In an outdoor 40.5 kV disconnector, a copper stem holds the line conductor still while the housing round it turns. This part carries current between the two.

- Two links, at 44 mm pitch along the stem, share 630 A continuous and 20 kA for 4 s.
- Datum: the stem's axis. The housing's fixing face is 40 mm from it and faces it.
- The stem is Ø36 with two flats, each 12 mm from the axis. With the switch closed, the flats stand square to the fixing face.
- Per link, both faces take two M8 bolts, 20 mm apart axially.
- The stem turns 90° relative to the housing, with 5° spare at each end, for 2,000 operations. It turns one way in half of the housings and the other way in the rest.
- Everything stays within 46 mm of the axis.
- The housing is open to damp air, −40 to +40 °C.
- 3,600 a year.

The link must bend through a quarter turn 2,000 times and still carry 315 A. A solid strip of enough section would tire, so I stack forty copper foils of 0.1 mm, 40 mm wide. That gives 160 mm² and 315/160 = 2.0 A/mm², or 62.5 A/mm² at 10 kA.

From the fixing face the pack runs three quarters of the way round the stem, in bends of 25 mm mean radius. This leaves about 142 mm free to flex. A quarter turn spread over it changes the curvature by 1.57/142 = 0.011 per mm. A foil then strains 0.011 × 0.05 = 0.06 %; a solid 4 mm strip would see 2.2 %.

The foils are laid round a former and press-welded at both ends into flat palms, 22 mm long, so that the bolts clamp solid copper. Each palm has two 9 mm holes. Tin protects the joints. The shape is symmetrical across its width, so turning it over suits the housings that turn the other way. Each link must go in so that it winds tighter as the switch opens, from three quarters of a turn to a full one. Fitted the wrong way over, it would unwind: its free ends would then stand 52 mm apart, a half circle between them takes only 82 mm of the 142 mm, and the other 60 mm would bulge far past the 46 mm allowed.

The part in CadQuery (millimetres):

```python
"""Flexible link. It winds round the stem; its ends are press-welded, and bolted to the housing and to the stem."""

import cadquery as cq

CLEAR = {4: 4.5, 5: 5.5, 6: 6.6, 8: 9, 10: 11, 12: 14, 16: 18}  # clearance holes
LINK_PAD = 40
LINK_W = 40
LINK_HOLES = 20
LINK_END_L = 22
LINK_R = 25
FOILS, FOIL_T = 40, 0.1
LINK_T = FOILS * FOIL_T
STEM_FLATS = 24

wall, flat, end = LINK_T / 2 - LINK_PAD, -(STEM_FLATS + LINK_T) / 2, LINK_END_L / 2
top, half = flat + 2 * LINK_R, LINK_T / 2

link = (
    cq.Workplane("XY")
    .moveTo(wall - half, -end)
    .lineTo(wall - half, flat + LINK_R)
    .tangentArcPoint((wall + LINK_R, top + half), relative=False)
    .lineTo(end, top + half)
    .tangentArcPoint((end, flat - half), relative=False)
    .lineTo(-end, flat - half)
    .lineTo(-end, flat + half)
    .lineTo(end, flat + half)
    .tangentArcPoint((end, top - half), relative=False)
    .lineTo(wall + LINK_R, top - half)
    .tangentArcPoint((wall + half, flat + LINK_R), relative=False)
    .lineTo(wall + half, -end)
    .close()
    .extrude(LINK_W / 2, both=True)
)

for plane, origin in (("YZ", (wall, 0, 0)), ("XZ", (0, flat, 0))):
    holes = (
        cq.Workplane(plane, origin=origin)
        .rarray(1, LINK_HOLES, 1, 2)
        .circle(CLEAR[8] / 2)
        .extrude(LINK_T, both=True)
    )
    link = link.cut(holes)

result = link
```
